Wafers of 200 mm rest on six of these while a transfer arm brings or fetches them. The pins touch the bare back of the wafer, so they must not scratch it, shed metal or let it hold a charge.

Heights are from the upper face of the ring that carries them:

- The ring is 6 mm thick, with M2.5 threads right through. When it is down, the base plate is only 0.5 mm below it.
- With the ring down, the chuck's face is at 5.5 mm, and the pins must be clear of a wafer lying there. The ring then rises 6 mm.
- The arm's blade, 2.5 mm thick, passes between ring and wafer and needs 0.5 mm free above and below.

A wafer weighs 53 g. If the lift jams under full air pressure, the six share 133 N. They are fitted by hand, in a clean room. With six in each machine, we need 1,800 a year.

The blade and the chuck fix the height between them. The blade needs 2.5 + 2 x 0.5 = 3.5 mm above the ring, and the chuck's face lies at 5.5 mm. A head 4.5 mm high leaves 1 mm to spare both ways.

Dissipative PEEK is softer than silicon, can carry charge away and holds a thread. The ring's hard anodising insulates, so the path to earth has to be tested. At 1,800 a year the pins are turned from rod, with no mould to pay for.

The head is 4.5 mm across. A 1 mm chamfer leaves a flat tip of 2.5 mm, with no sharp rim against the wafer.

The shoulder sits on the ring and takes the push. In a jam that is 133 / 6 = 22 N on 11 mm², or 2 MPa. The M2.5 stem only holds the pin in place. A neck, 1.9 mm across and 0.9 mm long, ends the thread below the shoulder so that it seats fully.

The stem is 5.9 mm long and ends 0.1 mm inside the ring, clear of the plate.

CAD program (build123d, mm):

```python
"""Lift pin. Screwed into the ring by hand, up to its shoulder at z = 0."""

from build123d import *

LIFT_PIN_D, LIFT_PIN_H, LIFT_PIN_THREAD, LIFT_PIN_STEM, LIFT_PIN_NECK = 4.5, 4.5, 2.5, 5.9, (1.9, 0.9)


def turned(profile, mode=Mode.ADD):
    """A profile of (radius, z) points, revolved about z."""
    with BuildPart(mode=Mode.PRIVATE) as body:
        with BuildSketch(Plane.XZ):
            Polygon(*profile, align=None)
        revolve(axis=Axis.Z)
    add(body.part, mode=mode)


def groove(inside, outside, z):
    """A ring groove about z, between two diameters."""
    turned([(inside / 2, z[0]), (outside / 2, z[0]), (outside / 2, z[1]), (inside / 2, z[1])], Mode.SUBTRACT)


def shank(d, length, top=0):
    return [(0, -length), (0.38 * d, -length), (d / 2, 0.12 * d - length), (d / 2, top)]


r = LIFT_PIN_D / 2
with BuildPart() as pin:
    turned([*shank(LIFT_PIN_THREAD, LIFT_PIN_STEM), (r, 0), (r, LIFT_PIN_H - 1), (r - 1, LIFT_PIN_H), (0, LIFT_PIN_H)])
    groove(LIFT_PIN_NECK[0], LIFT_PIN_D, (-LIFT_PIN_NECK[1], 0))

result = pin.part
```
